Each year 2,400 covers are needed to close the back of a robot joint against kitchen steam and splashes, and to come off for service. Positions count from the joint's centre, backward along its axis. The joint's housing is a barrel of about Ø120 that ends in a slanted rim: this crosses the axis at 35 mm and slopes 28°, lying farther back on the side where the next link branches off. A 2 mm foam gasket lies on the rim. Four M3 posts end at 70 mm, on a Ø101 circle at 45° to the branch; their screws have Ø7 nylon sealing washers under the heads. A Ø94 circuit board has its rear face at 63 mm and needs 10 mm for plugs in its middle. A magnet held outside must work a switch on that board.

The shape is doubly curved and 2,400 a year carry a mould, so this is a plastic moulding; a magnet acts through its wall. White PC-ABS is used, 2.5 mm thick.

The edge follows the 28° rim with a gap of 0.4 mm. Behind a thin skirt, a step presses the foam from 2 to 1.35 mm, about a third, and hides it from the cloth.

The screws sit in 8 mm notches that run out through the side, so water drains and the mould needs no slides for them. The notches have 2° of draft and a 2 mm floor that rests on the posts. The back ends at 82 mm with a 12 mm corner radius and a shallow round recess; inside, 13 mm stays free behind the board.

The part in FreeCAD (millimetres):

```python
"""Large cap, the cover of a joint. The origin is the joint's centre and z runs forward along its axis, so positions counted backward are negative here; x points along the branch. The shell is the joint's housing."""

import math
import FreeCAD as App
import Part
from FreeCAD import Vector

CLEARANCE = {2.5: 2.9, 3: 3.4, 4: 4.5, 5: 5.5, 6: 6.6, 10: 11}
SEAM_SLOPE = 28  # of the seam between shell and cap
SEAM_GAP = 0.4
GASKET_ROOM = 1.35
SKIRT = 0.9


class LARGE:
    """Base, shoulder and elbow joints."""

    # shell and cap
    mouth, seam, cap_end = 64, -35, -82
    crown_r, crown_z, mouth_r = 60.7, 3, 58.8  # the barrel is an arc through crown and mouth
    cap_wall, cap_round = 2.5, 12
    recess_r, recess = 44, 3
    cap_screws, cap_screw_r, cap_seat, pocket_d = (45, 135, 225, 315), 50.5, -72, 8
    # ring and output flange
    small_bolt = 3


def axial(shape, angles):
    return [shape.rotated(Vector(0, 0, 0), Vector(0, 0, 1), a) for a in angles]


def barrel_arc(s):
    rise = s.crown_r - s.mouth_r
    return ((s.mouth - s.crown_z) ** 2 + rise ** 2) / (2 * rise)


def barrel_r(s, z):
    arc = barrel_arc(s)
    return s.crown_r - arc + math.sqrt(arc ** 2 - (z - s.crown_z) ** 2)


def shell_side(s, offset=0):
    """The space on the shell's side of its rim, moved by offset into the shell."""
    size = 300
    block = Part.makeBox(size, size, size, Vector(-size / 2, -size / 2, offset))
    return block.rotated(Vector(0, 0, 0), Vector(0, 1, 0), SEAM_SLOPE).translated(Vector(0, 0, s.seam))


def cap_form(s, inset=0):
    """The cap's outside, or with its wall as inset the room in it, before the seam cuts it."""
    end, top, edge = s.cap_end + inset, s.crown_z, s.recess_r + 0.4 * inset
    floor = end + s.recess
    half = math.radians(22.5)  # half the turn at both ends of the recess's 45 degree slope
    diagonal = math.sqrt(0.5)

    # round between the recess's floor and its slope
    r = 1.5 + inset
    t = r * math.tan(half)
    x = edge - s.recess
    a1 = Vector(x - t, 0, floor)
    a2 = Vector(x - t + r * math.sin(half), 0, floor - r + r * math.cos(half))
    a3 = Vector(x + t * diagonal, 0, floor - t * diagonal)

    # round between the slope and the end
    r = 3 - inset
    t = r * math.tan(half)
    b1 = Vector(edge - t * diagonal, 0, end + t * diagonal)
    b2 = Vector(edge + t - r * math.sin(half), 0, end + r - r * math.cos(half))
    b3 = Vector(edge + t, 0, end)

    # round between the end and the barrel
    r = s.cap_round - inset
    arc = barrel_arc(s)
    barrel_x = s.crown_r - inset - arc
    centre = Vector(barrel_x + math.sqrt((arc - r) ** 2 - (end + r - s.crown_z) ** 2), 0, end + r)
    outward = (centre - Vector(barrel_x, 0, s.crown_z)).normalize()
    middle = (outward + Vector(0, 0, -1)).normalize()
    c1 = Vector(centre.x, 0, end)
    c2 = centre + middle * r
    c3 = centre + outward * r

    z = (c3.z + top) / 2
    side = Vector(barrel_r(s, z) - inset, 0, z)
    rim = Vector(barrel_r(s, top) - inset, 0, top)
    axis_top, axis_end = Vector(0, 0, top), Vector(0, 0, floor)

    section = [
        Part.LineSegment(axis_top, axis_end),
        Part.LineSegment(axis_end, a1),
        Part.Arc(a1, a2, a3),
        Part.LineSegment(a3, b1),
        Part.Arc(b1, b2, b3),
        Part.LineSegment(b3, c1),
        Part.Arc(c1, c2, c3),
        Part.Arc(c3, side, rim),
        Part.LineSegment(rim, axis_top),
    ]
    wire = Part.Wire([g.toShape() for g in section])
    return Part.Face(wire).revolve(Vector(0, 0, 0), Vector(0, 0, 1), 360)


CAP_FLOOR, CAP_DRAFT = 2, 2


def slot(s, r, z):
    x1, x2 = s.cap_screw_r, s.cap_screw_r + 10
    outline = [
        Part.LineSegment(Vector(x1, -r, z), Vector(x2, -r, z)),
        Part.Arc(Vector(x2, -r, z), Vector(x2 + r, 0, z), Vector(x2, r, z)),
        Part.LineSegment(Vector(x2, r, z), Vector(x1, r, z)),
        Part.Arc(Vector(x1, r, z), Vector(x1 - r, 0, z), Vector(x1, -r, z)),
    ]
    return Part.Wire([g.toShape() for g in outline])


def drafted_slot(s, r, z, depth):
    """A slot from z backward, widening with the draft."""
    wider = r + depth * math.tan(math.radians(CAP_DRAFT))
    return Part.makeLoft([slot(s, r, z), slot(s, wider, z - depth)], True, True)


def cap_outside(s):
    # the screw's notch runs out through the side
    notch = drafted_slot(s, s.pocket_d / 2, s.cap_seat, 12)
    body = cap_form(s)
    for tool in axial(notch, s.cap_screws):
        body = body.cut(tool)
    return body


def cap_room(s):
    boss_r = s.pocket_d / 2 + 1.7
    room = cap_form(s, SKIRT).common(shell_side(s, -GASKET_ROOM))
    room = room.fuse(cap_form(s, s.cap_wall)).removeSplitter()
    boss = drafted_slot(s, boss_r, s.cap_seat + CAP_FLOOR, 14)
    for tool in axial(boss, s.cap_screws):
        room = room.cut(tool)
    hole = Part.makeCylinder(CLEARANCE[s.small_bolt] / 2 + 0.1, CAP_FLOOR, Vector(s.cap_screw_r, 0, s.cap_seat))
    return room.multiFuse(axial(hole, s.cap_screws)).removeSplitter()


s = LARGE

cap = cap_outside(s).cut(cap_room(s))
cap = cap.cut(shell_side(s, -SEAM_GAP))

result = cap.removeSplitter()
Part.show(result)
```
